Two of these protect a robot's elbow if its drive fails, one for each direction, so 800 a year plus spares. Each must absorb 80 J once, with no more than 25 kN and within 6 mm of travel. After that it is thrown away, and a technician fits a new one with the arm in place.

The buffer stands on the flat end of a steel block, which has an M3 thread 5.5 mm above the arm's top face. A steel striker 19 mm wide meets its other end, 17 mm from the block, and covers it from 1 mm above the arm's face upward. The outer arm passes 12 mm above that face. Sideways there is room between the elbow's turning ring at radius 55 mm and a wall at 77.5 mm; the thread is at radius 65.5 mm, measured square to the striker's path. Some grease may reach it.

80 J in a few millimetres means about 20 kN, far too much for rubber of this size. A plastic that yields at a steady stress does it, and acetal yields at roughly 100 MPa and doesn't mind grease.

The block is 18 mm wide, 10 mm high and 17 mm long, milled from bar. Less the screw's 6 mm counterbore, its section is about 150 mm², so it starts to yield at about 15 kN. It should stop the arm in about 4.5 mm, which is still to be tested.

The height leaves 2 mm under the outer arm, because the plastic swells in a hit. A buffer 11 mm high, crushed by 4 mm, swells by about 14%, to 12.6 mm, and pushes the outer arm up; at 10 mm high it swells to 11.7 mm. Sideways it swells to 21 mm, which all but reaches the turning ring, and next to the block it may touch the wall. The test must also show that it stays clear of all three. One side lies on the arm's face, so a single M3 screw is enough and the buffer can't turn. The screw's hole is 5.5 mm above that side and 4.5 mm below the other, so a buffer put on upside down shows a 1 mm gap over the arm's face. The screw's seat is 12 mm below the striking end. With a 3 mm head, 9 mm remain above it, and the striker never reaches steel. The screw also faces outward, where a key can get at it.

The part in build123d (millimetres):

```python
"""Elbow stop buffer. It stands on the steel block at z = 0, with the struck end on top; its height above the arm's face lies along y."""

from collections import namedtuple
from build123d import *

ELBOW_RANGE = 140
ELBOW_OVERRUN = 0.5
CLEAR = {3: 3.4, 4: 4.5, 5: 5.5, 6: 6.6, 8: 9}
COUNTERBORE = {3: 6, 4: 7.5, 5: 9.5, 6: 10.5, 8: 13.5}
Stop = namedtuple("Stop", "contact radius width height angle screw pitch buffer_r buffer")  # contact, the striker's angle and its screws' pitch in degrees; the buffer's width, height and length
ELBOW_STOP = Stop(ELBOW_RANGE + ELBOW_OVERRUN, 66.5, 19, 17, 23, 6, 11, 65.5, (18, 10, 17))
BUFFER_FLOOR = 5
BUFFER_SCREW_HEIGHT = 5.5  # above the arm's face, on which the buffer's lower side lies
UP = (Align.CENTER, Align.CENTER, Align.MIN)
stop = ELBOW_STOP

length = stop.buffer[2]
with BuildPart() as buffer:
    with Locations((0, stop.buffer[1] / 2 - BUFFER_SCREW_HEIGHT, 0)):  # the screw is at y = 0, a little above the middle
        Box(*stop.buffer, align=UP)
    with Locations((0, 0, length)):
        CounterBoreHole(CLEAR[3] / 2, COUNTERBORE[3] / 2, length - BUFFER_FLOOR)

result = buffer.part
```
